Two work lamps on a dredging robot's mast each need a mount that a crew can swivel by hand and clamp.

- The mount stands on a flat bar 40 mm wide. One M8 screw, on the bar's middle line, is both pivot and clamp.
- The lamp is 122 mm across and 72 mm deep, and weighs 0.9 kg. Its back has a 32 mm rounded edge and two M5 threads, 30 mm apart on a level line through its middle. Its cable leaves the back through a 12 mm boss, 21 mm above the middle.
- The lamp hangs in front of the bar and must clear it when turned 17 degrees to the side.
- Its middle is to be 34 mm above the bar's top.
- A knock or a grabbing hand puts 200 N on the lamp at its middle.
- It works under water, and is hosed down.
- 120 a year.

An angle does the whole job: one leg under the clamp screw, one behind the lamp. I cut it by laser from 4 mm S355, 48 mm wide, and fold it once. It is then painted, as bare S355 rusts under water.

The reach follows from the swivel. With the lamp's back 36 mm ahead of the pivot, its rounded edge still passes the bar by about 10 mm at 17 degrees. The upright leg is 48 mm high, which ends it 1 mm below the cable's boss, and has two 5.5 mm holes, 30 mm apart and 34 mm up. The foot runs 16 mm behind the pivot, so the screw's head bears on metal all round.

A 9 mm hole for the M8 screw lets the bracket turn freely until it is clamped. The worst pull is 200 N up and back on the lamp's middle, which lies 72 mm ahead of the pivot and 32 mm above the middle of the foot's thickness, so 79 mm away. It bends the foot at that hole to about 150 MPa, within S355.

The model, in build123d:

```python
"""Lamp bracket."""

from build123d import *

SIDES = (1, -1)
Y = Vector(0, 1, 0)
Z = Vector(0, 0, 1)
LAMP_REACH = 36
LAMP_RISE = 34
LAMP_SCREWS = 30
BRACKET_T = 4


def outline(*corners):
    """A flat face through the corners; (u, v, r) is rounded."""
    with BuildSketch() as sketch:
        with BuildLine():
            Polyline(*[c[:2] for c in corners], close=True)
        make_face()
        for u, v, r in (c for c in corners if len(c) == 3):
            fillet(sketch.vertices().sort_by_distance((u, v, 0))[0], r)
    face = sketch.face()
    return face if face.normal_at().Z > 0 else -face


def beside(line, t):
    """The polyline that runs t to the left of line."""
    points = [Vector(p) for p in line]
    normals = [Z.cross(b - a).normalized() for a, b in zip(points, points[1:])]
    pairs = zip(normals[:1] + normals, normals + normals[-1:])
    return [tuple(p + (m + n) * (t / (1 + m.dot(n))))[:2] for p, (m, n) in zip(points, pairs)]


def strip(line, t, r):
    """The section of a bent sheet, t thick to the left of line, with the inside radius r."""
    other, near, far = beside(line, t), [], []
    for k in range(1, len(line) - 1):
        left = (Vector(line[k]) - Vector(line[k - 1])).cross(Vector(line[k + 1]) - Vector(line[k])).Z > 0
        near.append((*line[k], r + t * left))
        far.append((*other[k], r + t * (not left)))
    return outline(line[0], *near, line[-1], other[-1], *far[::-1], other[0])


def bore(d, depth, at, way=-Z):
    """A hole from the point at along way, to be subtracted."""
    return Solid.make_cylinder(d / 2, depth, Plane(at, z_dir=way))


with BuildPart() as bracket:
    extrude(Plane.YZ * strip([(-LAMP_REACH, 48), (-LAMP_REACH, 0), (16, 0)], BRACKET_T, BRACKET_T), 24, both=True)
    add(bore(9, BRACKET_T, (0, 0, BRACKET_T)), mode=Mode.SUBTRACT)
    add([bore(5.5, BRACKET_T, (s * LAMP_SCREWS / 2, -LAMP_REACH, LAMP_RISE), Y) for s in SIDES], mode=Mode.SUBTRACT)

result = bracket.part
```
